Background: a robot's torso has a front and a back shell, each 3 mm thick, which meet in a fine seam down the side. This part keeps the two skins level along the right-hand seam.

- It stays on the front shell; the back shell closes over it and must come off again.
- The seam leans 6 degrees forward.
- Skin at the seam, from the centre plane: 185 at 830 above the floor, 201 at 900, 211 at 1,000 and 1,100, 203 at 1,200. It also curves from front to back.
- Room: between a waist band that ends at 832 and a shoulder rib at 1,262.
- Load: a hand's push of 50 N on the seam. More, near its top, would tip the robot.
- Indoors, unseen. 120 a year.

A strip behind this seam has to follow a skin that swells and narrows along its length and curves across it. Bent sheet would touch in places only. Powder-printed PA12 takes the exact shape without a tool, which suits 120 a year.

The strip is 28 mm wide, 14 mm to each side of the seam line. One half is bonded behind the front shell. The other half is a ledge that the back shell closes over, so it needs no fastener there.

It lies 3.15 mm under the skin: the shell's 3 mm and 0.15 mm for adhesive. At 370 mm it runs from about 844 to 1,212 above the floor, clear of both waist band and rib.

The wall is 4 mm. With 50 N at the free edge, spread over a hand's 80 mm, the bending stress is 50 × 14 / (80 × 4²/6) = 3.3 MPa, small for nylon. It is hidden, so it stays unpainted.

The model, in CadQuery:

```python
"""Seam strip right. Its origin lies in the robot's centre plane, 720 above the floor; z runs up along the seam, 6 degrees forward of upright, and -y is the front."""

import math
import cadquery as cq

WALL = 3
BOND = 0.15
INNER = WALL + BOND  # depth under the skin of what is bonded inside a shell
STRIP = 2  # half of this strip's wall
BODY = [(70, 299, -299, 299, 0, 2, 2), (165, 297, -297, 297, 0, 2, 2), (250, 289, -289, 289, 0, 2, 2), (410, 262, -253, 248, 0, 2, 2),
        (530, 232, -216, 209, 0, 2, 2), (645, 200, -177, 171, 0, 2, 2), (690, 188, -165, 154, 2, 2, 2), (735, 176, -173, 145, 6, 2, 2),
        (780, 173, -185, 150, 4, 2, 2), (830, 185, -197, 158, -2, 2.1, 2.05), (900, 201, -187, 165, -9, 2.3, 2.1),
        (1000, 211, -170, 171, -19, 2.5, 2.2), (1100, 211, -154, 174, -30, 2.6, 2.2), (1200, 203, -138, 170, -40, 2.6, 2.2),
        (1350, 182, -111, 156, -56, 2.6, 2.2)]
LAP = 14  # how far a joint strip or spigot reaches under a panel
TORSO_LEAN = 6
TORSO = cq.Location((0, 10, 720), (TORSO_LEAN, 0, 0))
SEAM_STRIP = (125, 495)  # backs the torso's side seams between these heights in its frame


def eased(rows, at):
    """The columns of a table at a value of its first column, on a smooth curve through the rows."""
    k = min(max(sum(row[0] <= at for row in rows) - 1, 0), len(rows) - 2)

    def slope(i, column):
        a, b, c = rows[min(max(i - 1, 0), len(rows) - 3):][:3]
        first, second = (b[column] - a[column]) / (b[0] - a[0]), (c[column] - b[column]) / (c[0] - b[0])
        return first + (second - first) * (2 * rows[i][0] - a[0] - b[0]) / (c[0] - a[0])

    step = rows[k + 1][0] - rows[k][0]
    t = (at - rows[k][0]) / step
    return [(1 + 2 * t) * (1 - t) ** 2 * rows[k][c] + t * t * (3 - 2 * t) * rows[k + 1][c] + step * t * (1 - t) * ((1 - t) * slope(k, c) - t * slope(k + 1, c))
            for c in range(1, len(rows[0]))]


def body_point(turn, z):
    """The skin of skirt, waist and torso; turn runs from the back (0) over +x."""
    half, front, back, widest, front_full, back_full = eased(BODY, z)
    across, along = math.sin(math.radians(turn)), math.cos(math.radians(turn))
    deep, full = (back - widest, back_full) if along > 0 else (widest - front, front_full)
    reach = (abs(across / half) ** full + abs(along / deep) ** full) ** (-1 / full)
    return cq.Vector(reach * across, widest + reach * along, z)


def under(point, turn, station, depth):
    """The point of a section that lies so deep under the skin."""
    spot = point(turn, station)
    along = (point(turn + 1, station) - point(turn - 1, station)).normalized()
    normal = along.cross(point(turn, station + 0.5) - point(turn, station - 0.5)).normalized()
    inward = point(turn + 180, station) - spot
    inward = (inward - along * inward.dot(along)).normalized()
    return spot + inward * (depth / abs(inward.dot(normal)))


def ring_of(points):
    """A smooth closed wire through points."""
    return cq.Wire.assembleEdges([cq.Edge.makeSpline(points, periodic=True, parameters=list(range(len(points) + 1)))])


def lofted(point, first, last, steps, depth, count):
    """A smooth solid through even sections of a skin, so deep under it."""
    stations = [first + (last - first) * k / steps for k in range(steps + 1)]
    return cq.Solid.makeLoft([ring_of([under(point, 360 * k / count, station, depth) for k in range(count)]) for station in stations])


def torso(depth):
    """The torso so deep under its skin, in its own frame."""
    solid = lofted(body_point, 680 - depth, 1340 + depth, 28, depth, 32)
    return cq.Workplane(obj=solid.moved(TORSO.inverse))


def make_seam_strip_left():
    """Bonded behind the side edge of the torso's front; the back closes over it"""
    return (
        cq.Workplane("XY", origin=(100, 0, SEAM_STRIP[0]))
        .box(200, 2 * LAP, SEAM_STRIP[1] - SEAM_STRIP[0], centered=(False, True, False))
        .intersect(torso(INNER))
        .cut(torso(INNER + 2 * STRIP))
    )


result = make_seam_strip_left().mirror("YZ")
```
